- Leads filtered water from a slotted wall to a pump impeller in a pool robot, 12 m³/h.
- Datum: x from the impeller's axis, y rearward from it, z from the pool floor.
- Impeller: 65 mm across, z 186 to 205.
- Slotted wall: front face y 68.3. Slots cover x ±47.2, z 126.5 to 191.5. It offers two 3.5 mm screws at x ±38, z 200.8, driven forward.
- Motor housing below: flange top z 123.9, rear edge y 68. On it a pan of x ±120, y -50 to 52 rises to z 133. A tower of x ±49, y ±32 rises to z 164.5. Two screw bosses at x ±44, y 0, top z 185.
- Outlet ring above: underside z 212, inside about 66 mm.
- Suction: at most 50 W of pump power over 3.3 l/s, or 15 kPa.
- Chlorinated water; 20,000 made a year.

Air and unfiltered water must stay out of the pump's suction side, so the guide is a hood that stands on the motor housing and covers all the slots. It is ABS, moulded, with 2.5 mm walls. At 15 kPa a 103 mm span of roof would see 0.5 x 0.015 x (103/2.5)² = 13 MPa, and the duct stiffens it further.

A 3 mm bead of neutral alkoxy silicone runs under the whole foot and along the flange's edge at the wall. Without it the hood wouldn't be tight: its foot ends 0.2 mm above the housing along some 300 mm, and the flange stops 0.3 mm short of the slotted wall, which would leave about 85 mm² open. At 15 kPa, 85 mm² x 5.5 m/s x 0.6 = 0.28 l/s would come in unfiltered, 8% of the flow. A loose foot would also be the weak spot: a strip of side wall at the rear, 75 mm high and held by the roof alone, would see 3 x 0.015 x (75/2.5)² = 40 MPa, about the yield of ABS. The bead closes both gaps and holds the foot, so that the strip sees 0.75 x 0.015 x (75/2.5)² = 10 MPa. The silicone under the foot then bears 0.375 x 0.015 x 75/2.5 = 0.17 MPa in shear, of the 1 MPa or so that it can take. The flange's edge gets its bead before the slotted wall is fitted, and the foot just before the hood is screwed down; both cure for a day before the pump runs. Whoever takes the hood off later cuts the bead with a blade and lays a new one.

Over the tower the roof's underside lies at z 185, on the two screw bosses, which leaves 20 mm for the water. Toward the slotted wall the roof steps up to z 202, above the highest slots, and gives room for the two bosses that take the wall's screws.

The duct's bore is 67 mm, 1 mm clear of the blades, with a rounded mouth that widens by 3.8 mm at its foot. It ends 0.4 mm under the outlet ring. The core forms hood, mouth and bore in one pull, and a slide forms the rear edge with its screw holes.

The part in CadQuery (millimetres):

```python
"""Flow guide. Leads the water from the slotted wall (the bulkhead) through a bell mouth past the impeller, whose axis stands at y = -87 here."""

import math
import cadquery as cq

DRAFT = 1
LEAST_DRAFT = 0.6
PUMP_Y = -87
GRILLE_Z = 212
BOX_Y, BOX_WALL = (-140, -32), 3.5
BOX_JOINT_Z = 120.4
PAN_Z = 133
GUIDE_Z, GUIDE_BORE, GUIDE_WALL, GUIDE_SCREWS = 185, 67, 2.5, [(44, PUMP_Y), (-44, PUMP_Y)]
GUIDE_X, GUIDE_FRONT_Y, GUIDE_STEP_Y, GUIDE_TOP_Z = 54, -129.5, -48, 202
BULKHEAD_Y = -18.7
BULKHEAD_SCREWS = [(side * 38, GUIDE_TOP_Z - GUIDE_WALL / 2) for side in (1, -1)]  # x, z
FLANGE_TOP_Z = BOX_JOINT_Z + BOX_WALL


def slope(degrees):
    return math.tan(math.radians(degrees))


def guide_plan(by, z):
    """The hood's outline at a level, moved outward; its sides lean in toward the rear."""
    lean = 3.2 / -GUIDE_FRONT_Y
    side = by * math.hypot(1, lean)
    front, rear = GUIDE_X + side + lean * by, GUIDE_X - 3.2 + side - lean * by
    points = [(-front, GUIDE_FRONT_Y - by), (front, GUIDE_FRONT_Y - by), (rear, by), (-rear, by)]
    plan = cq.Sketch().polygon(points + points[:1]).vertices("<Y").fillet(40 + by)
    return plan.moved(cq.Location((0, 0, z)))


def guide_body(inset=0):
    """The hood over the pump's tower; it rises at the rear, where it is open to the bulkhead."""
    top, bottom = GUIDE_TOP_Z - inset, FLANGE_TOP_Z - 1 - inset
    by = -inset - 0.15
    walls = cq.Workplane("XY").placeSketch(
        guide_plan(by, top),
        guide_plan(by + (top - bottom) * slope(LEAST_DRAFT), bottom),
    ).loft(ruled=True)
    roof = GUIDE_Z + GUIDE_WALL - inset
    step = (
        cq.Workplane("YZ")
        .polyline([(-140, roof), (GUIDE_STEP_Y + inset - 1, roof), (GUIDE_STEP_Y + inset, 210), (-140, 210)])
        .close()
        .extrude(70, both=True)
    )
    return walls.cut(step)


def under_guide():
    """The housing under the foot, with a gap for the silicone that seals and holds the foot."""
    low, high = FLANGE_TOP_Z + 0.2, PAN_Z + 0.2
    rear = [(BOX_Y[1] - 2.95 - (z - BOX_JOINT_Z) * slope(2 * DRAFT), z) for z in (low, high)]
    return (
        cq.Workplane("YZ")
        .polyline([(-140, 100), (10, 100), (10, low), *rear, (-140, high)])
        .close()
        .extrude(70, both=True)
    )


def turned(profile):
    """A profile of (radius, level), turned about the pump's axis."""
    return cq.Workplane("XZ", origin=(0, PUMP_Y, 0)).polyline(profile).close().revolve(360, (0, 0), (0, 1))


bore, top, roof = GUIDE_BORE / 2, GRILLE_Z - 0.4, GUIDE_Z + GUIDE_WALL
behind_bulkhead = cq.Workplane("XY").box(140, 10 - BULKHEAD_Y, 120, centered=(True, False, False)).translate((0, BULKHEAD_Y, 100))
bell = turned([(0, GUIDE_Z), (bore + 5, GUIDE_Z), (bore + 5, roof), (bore + 3, roof + 2), (bore + 2.5, top), (0, top)])
mouth = turned([(0, GUIDE_Z), (bore + 3.8, GUIDE_Z), (bore + 1.4, GUIDE_Z + 1.3), (bore + 0.3, GUIDE_Z + 4), (bore, top), (0, top)])
bulkhead = cq.Workplane("XZ", origin=(0, BULKHEAD_Y, 0))

result = (
    guide_body()
    .cut(guide_body(GUIDE_WALL))
    .cut(under_guide())
    .cut(behind_bulkhead)
    .union(bell)
    .cut(mouth)
    .union(bulkhead.pushPoints(BULKHEAD_SCREWS).circle(7.8 / 2).extrude(13.5))
    .copyWorkplane(bulkhead)
    .pushPoints(BULKHEAD_SCREWS)
    .circle(2.9 / 2)
    .cutBlind(11.5, taper=LEAST_DRAFT)
    .copyWorkplane(cq.Workplane("XY", origin=(0, 0, GUIDE_Z - 1)))
    .pushPoints(GUIDE_SCREWS)
    .circle(3.9 / 2)
    .cutBlind(GUIDE_WALL + 2)
)
```
